- Pulls a pipe of a drone's pump manifold against a threaded port, with a flat rubber gasket between. Undone by hand for service.
- Datum: the port's end face; heights back along the pipe.
- The port has an M36 × 2 male thread, from its face outward for at least 9 mm.
- The pipe is 28 mm outside and ends 1.7 mm back, pressing the 2 mm gasket by 0.3 mm. A 2 mm wire ring, 30 mm over all, sits in a groove 5 mm back and takes the pull.
- The next pipe's axis crosses this one at right angles, 32 mm back, and carries the same union.
- Load: 0.5 m head of liquid. One union also holds two pumps, 0.7 kg together, 32 mm from the face.
- Spray chemicals, vibration.
- 9,000 a year.

Space decides the outside. Two unions meet at a right angle, so the nut may be no wider in radius than the distance from the crossing to its back. It begins 23 mm from the crossing and has a radius of 21.8 mm over its grips, which leaves 1.2 mm.

The body is 41 mm across and 16 mm long. A 3 mm floor with a 28.3 mm hole slides on the pipe and bears on the wire ring. At the open end the nut reaches 7 mm over the port. The lead-in takes 1.6 mm of that, which leaves 5.4 mm of full thread, 2.7 turns. That is ample, as two 0.35 kg pumps at 32 mm give only 0.2 N m.

Polypropylene suits the chemicals. The nut is moulded with a plain bore and the thread is cut afterwards, which saves an unscrewing core. Sixteen small ribs give the fingers hold.

CAD program (CadQuery, mm):

```python
"""Union nut. z = 0 is where the pipes' axes cross; z points to the port, whose end face is at z = 32."""

import cadquery as cq

DRAFT = 1
UNION_D = 36
UNION_FROM = 23
UNION_TO = 39
NUT_D = 41
PIPE_D = 28
RING_AT = 27


def grips(count, r, width, proud, z0, z1):
    """Ribs for the fingers round a cap or nut."""
    section = cq.Sketch().rect(proud + 1.5, width).vertices().fillet(0.9)
    plane = cq.Plane(origin=(r + (proud - 1.5) / 2, 0, z0), xDir=(1, 0, 0), normal=(0, 0, z1 - z0))
    rib = cq.Workplane(plane).placeSketch(section).extrude(abs(z1 - z0), taper=DRAFT)
    return [rib.rotate((0, 0, 0), (0, 0, 1), 360 * k / count) for k in range(count)]


NUT_FLOOR = RING_AT - 1

r, bore = NUT_D / 2, PIPE_D / 2 + 0.15

result = (
    cq.Workplane("XZ")
    .polyline(
        [
            (UNION_D / 2, NUT_FLOOR),
            (UNION_D / 2, UNION_TO - 0.6),
            (UNION_D / 2 + 0.6, UNION_TO),
            (r, UNION_TO),
            (r - 0.5, UNION_FROM),
            (bore, UNION_FROM),
            (bore + 0.05, NUT_FLOOR),
        ]
    )
    .close()
    .revolve(360, (0, 0, 0), (0, 1, 0))
    .faces("<Z")
    .edges(cq.selectors.RadiusNthSelector(-1))
    .fillet(1)
)

for rib in grips(16, r, 3.5, 1.3, UNION_TO, UNION_FROM + 1.5):
    result = result.union(rib)
```
